A model helicopter stands and slides on two of these, one each side, on mown grass. From the rear end, two struts hold it in 8.1 mm eyes, 21 mm long, centred at 47 and 233 mm and each locked by an M3 grub screw. Rubber rings, 13 mm outside, sit at 14 to 29 and 246 to 261 mm and touch the ground; they and the struts are threaded on from the rear. Plugs close both ends. In a hard landing the rear ring takes 62 N, out of 103 N on the whole side. The front must ride over tufts. 2,000 a year.

Round tube suits the eyes and stays light: 8 mm outside with a 0.8 mm wall. The first 263 mm are straight, so struts and rings slide on from the rear. Only then does the toe begin, bent up 26° on a radius of 24 mm and running on for another 24 mm. It lifts the tip by 13 mm, enough to ride over tufts.

That radius is three times the diameter. 6061 in the T4 state takes the bend more readily than in T6, at the price of a lower yield.

At the rear ring, 62 N acts 15 mm from the strut's edge: 930 / 29.7 mm³ = 31 MPa. A stone under the middle is worse. The whole 103 N on a free span of 165 mm gives 143 MPa, about T4's yield, so the tube may bend there.

CAD program (FreeCAD, mm):

```python
"""Skid."""

import math

import FreeCAD as App
import Part
from FreeCAD import Vector

SKID_D = 8
SKID_WALL = 0.8
SKID_REAR, SKID_KNEE, SKID_BEND, SKID_R, SKID_TOE = -115, 148, 26, 24, 24
SKID_STRAIGHT = SKID_KNEE - SKID_REAR


def disc(radius):
    circle = Part.makeCircle(radius, Vector(0, 0, 0), Vector(1, 0, 0))
    return Part.Face(Part.Wire(circle))


section = disc(SKID_D / 2).cut(disc(SKID_D / 2 - SKID_WALL)).Faces[0]
flat = section.extrude(Vector(SKID_STRAIGHT, 0, 0))

knee = section.translated(Vector(SKID_STRAIGHT, 0, 0))
centre = Vector(SKID_STRAIGHT, 0, SKID_R)
axis = Vector(0, -1, 0)
bend = knee.revolve(centre, axis, SKID_BEND)

angle = math.radians(SKID_BEND)
toe = knee.rotated(centre, axis, SKID_BEND).extrude(
    Vector(math.cos(angle), 0, math.sin(angle)) * SKID_TOE
)

result = flat.multiFuse([bend, toe]).removeSplitter()
Part.show(result)
```
